Purpose: to insulate the inside of a steel end cap from the live busbars that point at it.

Everything is measured from the middle of the cap's crown.

- The crown is flat inside over at least 46 × 336 mm, with corners of about 11 mm radius. It has two 4.2 mm holes, 87 mm above and below the middle.
- The bar ends face the crown, with 13.3 mm between them and the steel. They cover a height of 321 mm, centred.
- Sideways, live metal lies up to 21 mm from the middle line.
- At least 12 mm of air must remain between the bars and this part.
- 208 V between phases. The bars may reach 40 + 65 = 105 °C.
- The part carries no load. The cap keeps rain off, but the air is damp.
- 2,400 a year.

Air already separates the bars from the cap, and this sheet adds solid insulation on the steel that faces them. GPO-3 is a glass polyester laminate that resists tracking in damp air and bears the heat of bars at 105 °C.

It is a flat blank, cut to its outline with no bends.

- **Thickness:** 1 mm. Of the 13.3 mm in front of the bars, 12.3 mm remains as air.
- **Height:** 330 mm, which passes the outermost bar edges by 4.5 mm at each end.
- **Width:** 44 mm, or 22 each way, so it also covers the live metal 21 mm off the middle.
- **Corners:** 8 mm radius. With these the sheet lies wholly on the crown's flat and doesn't ride up on the curve round it.

Two 4.2 mm holes match those in the cap and take 4 mm rivets.

The part in FreeCAD (millimetres):

```python
"""Cap liner."""

import FreeCAD as App
import Part
from FreeCAD import Vector

LINER_HOLE = 4.2
LINER, LINER_T = (44, 330), 1
BAR_PITCH = 87

LINER_RIVETS = [(0, s * BAR_PITCH) for s in (-1, 1)]


def make_cap_liner():
    """Insulates the cap from the ends of the bars"""
    width, length = LINER
    liner = Part.makeBox(width, length, LINER_T, Vector(-width / 2, -length / 2, -LINER_T))
    corners = [e for e in liner.Edges if e.BoundBox.ZLength > LINER_T / 2]
    liner = liner.makeFillet(8, corners)
    holes = [Part.makeCylinder(LINER_HOLE / 2, LINER_T + 2, Vector(x, y, -LINER_T - 1)) for x, y in LINER_RIVETS]
    return liner.cut(holes)


result = make_cap_liner()
Part.show(result)
```
